Before our floating carriage is cooled for heavy loads, it has to stand higher than usual above its magnet rails. We need the piece that goes between rail and carriage, four per machine and one machine a year.

The rail's landing surface is two strips whose outer faces are 63 mm apart, with strong magnets between them. Above it hangs a skid, 72 mm across the rail and 12 mm along it. When the skid rests directly on the strips, the carriage's air gap is 3 mm. With your piece in between it must be 26 mm. Each piece carries about 60 N.

Once the carriage is cold, staff pull the piece out by hand along the rail, still under that load. It must not shift sideways while in use. Between runs all four are stowed in a stack on one M6 screw.

The gap has to grow from 3 to 26 mm, so the web between the two seats is 23 mm high. Lips 4 mm high locate it: the lower pair straddles the 63 mm rail and the upper pair the 72 mm skid, each with 0.2 mm of play a side. They run along the rail, so the piece still slides out that way.

Acetal is not pulled by the magnets and slides easily on strip and skid. All the shape lies in one outline, so the piece is laser-cut from 12 mm sheet, as thick as the skid is long. After 12 mm of pull it is free.

One end extends into a grip with a drilled 6.6 mm hole, which takes the M6 stowing screw. Four pieces stack 48 mm high.

The part in build123d (millimetres):

```python
"""Load spacer, drawn from the hole in its grip. As it stands on the rail, y is up, x runs across the rail and z along it."""

from types import SimpleNamespace
from build123d import *

X_MAGNET = (40, 120, 50)
MAGNET_GAP = 0.5
CARRIER_H = 60
SKIN_T = 1.5
COVER_H = CARRIER_H + X_MAGNET[2] + SKIN_T
COVER_LINE = [(111, 10), (111, 68), (94, COVER_H), (-72, COVER_H), (-101, 62), (-101, 4)]  # outward from the rail's middle, up from the deck
LARGE = SimpleNamespace(l=306, w=112, h=60, floor=2.5, lid=10, block=(35, 90, 15), blocks=8, screw=5, fixing=(70, 50), neck=95, vent=0, fill=-22, valve=-95, name="Large")
SMALL = SimpleNamespace(l=184, w=86, h=42, floor=2, lid=9, block=(32, 64, 13), blocks=5, screw=4, fixing=(62, 36), neck=58, vent=14, fill=-14, valve=-60, name="Small")
X_GAP = 12
Y_GAP = 7
X_SINK, Y_SINK = 6, 4  # a warm slide sinks so far onto its skids, which hang lower than its hoods
Y_MAGNET = (40, 14, 25)
BED_T = 14
STRIP_T = 10
BED_W = 3 * Y_MAGNET[1] + 2 * MAGNET_GAP
Y_RAIL_H = BED_T + Y_MAGNET[2]
STRIP_H = Y_RAIL_H + 1  # the skids land on the strips, never on the magnets
BRIDGE_SKID = (100, 14, LARGE.h + X_GAP - X_SINK)
SKID_T = 9
SKID_GAP = STRIP_H - Y_RAIL_H + Y_SINK
LEG = (12, 72, SMALL.h + Y_GAP - SKID_GAP - SKID_T)
SHIM_T, SHIM_LIP, SHIM_WALL, SHIM_EAR, SHIM_PLAY = 12, 4, 12, 28, 0.2
COVER_SEAT = [top[0] + (low[0] - top[0]) * SHIM_LIP / (top[1] - low[1]) for top, low in (COVER_LINE[3:5], COVER_LINE[2:0:-1])]
RAIL_SEAT = [-BED_W / 2 - STRIP_T, BED_W / 2 + STRIP_T]
SHIMS = {"Bridge spacer": SimpleNamespace(web=25 - X_GAP + X_SINK, seat=COVER_SEAT, skid=BRIDGE_SKID[0], stowed=400),
         "Carriage spacer": SimpleNamespace(web=11 - Y_GAP + Y_SINK, seat=RAIL_SEAT, skid=LEG[1], stowed=700),
         "Load spacer": SimpleNamespace(web=26 - Y_GAP + Y_SINK, seat=RAIL_SEAT, skid=LEG[1], stowed=860)}
METRIC = {3: (0.5, 3.4, 6.5), 4: (0.7, 4.5, 8), 5: (0.8, 5.5, 10), 6: (1, 6.6, 11), 8: (1.25, 9, 14), 10: (1.5, 11, 18), 12: (1.75, 13.5, 20), 16: (2, 17.5, 26)}
UP = Vector(0, 0, 1)
DOWN = -UP
HOLE_TABLE = []


def at(point, z_dir=UP, x_dir=None):
    return Location(Plane(origin=point, x_dir=x_dir, z_dir=z_dir))


def outline(points):
    """A half section of radii and heights, to revolve about z."""
    return Face(Wire.make_polygon([(r, 0, z) for r, z in points]))


def sink(points, along, wall, **entry):
    cutter = Solid.revolve(outline([(0, 0), *[(r, -z) for r, z in wall]]), 360, Axis.Z)
    with Locations(*[at(p, -along) for p in points]):
        add(cutter, mode=Mode.SUBTRACT)
    HOLE_TABLE.extend({"at": tuple(Vector(p)), "along": tuple(along), **entry} for p in points)


def drill(points, along, d, depth, counterbore=None, countersink=0, blind=False, ream=False):
    """Plain holes; a blind one has a flat floor, unless it is reamed. counterbore: diameter and depth."""
    mouth = [(d / 2, 0)]
    if counterbore:
        mouth = [(counterbore[0] / 2, 0), (counterbore[0] / 2, counterbore[1]), (d / 2, counterbore[1])]
    if countersink:
        mouth = [(countersink / 2, 0), (d / 2, (countersink - d) / 2)]
    sink(points, along, [*mouth, (d / 2, depth), (0, depth + 0.3 * d * (blind and ream))], d=d, depth=depth, counterbore=counterbore, countersink=countersink, blind=blind, ream=ream)


def clear(points, along, m, depth, head=0):
    """Clearance holes for screws of size m; head: the depth of their counterbores."""
    drill(points, along, METRIC[m][1], depth, counterbore=(METRIC[m][2], head) if head else None)


shim = SHIMS["Load spacer"]

left, right = shim.seat
middle = SHIM_EAR / 2 - left
with BuildPart() as spacer:
    with BuildSketch():
        with Locations((-SHIM_EAR / 2, 0)):
            RectangleRounded(SHIM_EAR + right - left + SHIM_WALL, shim.web + 2 * SHIM_LIP, 2, align=(Align.MIN, Align.CENTER))
        with Locations((middle + (left + right) / 2, -shim.web / 2)):
            Rectangle(right - left + 2 * SHIM_PLAY, SHIM_LIP, align=(Align.CENTER, Align.MAX), mode=Mode.SUBTRACT)
        with Locations((middle, shim.web / 2)):
            Rectangle(shim.skid + 2 * SHIM_PLAY, SHIM_LIP, align=(Align.CENTER, Align.MIN), mode=Mode.SUBTRACT)
    extrude(amount=SHIM_T)
    clear([(0, 0, SHIM_T)], DOWN, 6, SHIM_T)

result = spacer.part
```
